- Job: one long side of the weather rim round a roof hatch. It keeps meltwater out and carries a lift-off cover.
- Datum: the rim's outer line on the panel, at mid-length. This side is 654 mm long outside.
- The plywood panel below has 2.8 mm pilot holes for 4 mm wood screws at 0, ±90, ±180 and ±270 mm, 17 mm inside the outer line.
- At both ends it meets a side of the same section at a right angle, flush outside.
- Silicone beds the rim on the panel and closes its corner joints.
- A corner piece inside each end has 4.5 mm holes 28 and 48 mm from the outer corner, 17.5 mm above the panel.
- The cover's foam rests 32 mm above the panel.
- Loads: cover 59 N; wind pushes the cover sideways with 70 N, on 160 mm of the top edge.
- −40 to +30 °C, outdoors.
- 6 a year.

The rim needs a foot to screw down and a wall to stop water, which is a plain angle. I take 32 x 32 x 3 mm in 6063-T6, a stock extrusion that resists weather without a coat. At six a year it is only sawn and drilled.

The wall's full height meets the cover at 32 mm. Wind at its top edge bends it by 70 x 29 = 2,030 N mm over 160 mm of length, about 8 MPa, so 3 mm is ample.

Both ends are mitred at 45°, so wall and foot meet the next side without a notch. The seven screw holes are countersunk, which leaves the foot flat inside the rim. Two 4.5 mm holes near each end of the wall match the corner piece.

The part in OpenSCAD (millimetres):

```openscad
// Rim end.

$fn = 96;
eps = 0.01;

CLEAR = 4.5;  // clearance hole for a 4 mm screw
WOOD_HEAD = 8;

function row(count, pitch) = [for (k = [0 : count - 1]) (k - (count - 1) / 2) * pitch];

RIM_L = 654;
RIM_LEG = 32;
RIM_T = 3;
RIM_SCREW_IN = 17;
RIM_END_SCREWS = row(7, 90);
CORNER_H = RIM_LEG - RIM_T;
CORNER_HOLES = [25, 45];  // from the corner piece's heel

// Hole going down from the origin.
module drilled(d, depth) {
    translate([0, 0, -depth - eps])
        cylinder(d = d, h = depth + 2 * eps);
}

// The same with a 90 degree sink for the screw's head.
module countersunk(d, depth, head) {
    drilled(d, depth);
    translate([0, 0, -head / 2])
        cylinder(r1 = 0, r2 = head / 2 + eps, h = head / 2 + eps);
}

module angle(length) {
    rotate([90, 0, 90])
        linear_extrude(height = length, center = true)
            union() {
                square([RIM_LEG, RIM_T]);
                square([RIM_T, RIM_LEG]);
            }
}

module mitres(length) {
    translate([0, 0, -eps])
        linear_extrude(height = RIM_LEG + 2 * eps)
            polygon([
                [-length / 2, 0],
                [length / 2, 0],
                [length / 2 - RIM_LEG, RIM_LEG],
                [-length / 2 + RIM_LEG, RIM_LEG]
            ]);
}

module rim_corner_holes(length) {
    for (side = [-1, 1], s = CORNER_HOLES)
        translate([side * (length / 2 - RIM_T - s), 0, RIM_T + CORNER_H / 2])
            rotate([90, 0, 0])
                drilled(CLEAR, RIM_T);
}

difference() {
    intersection() {
        angle(RIM_L);
        mitres(RIM_L);
    }
    for (x = RIM_END_SCREWS)
        translate([x, RIM_SCREW_IN, RIM_T])
            countersunk(CLEAR, RIM_T, WOOD_HEAD);
    rim_corner_holes(RIM_L);
}
```
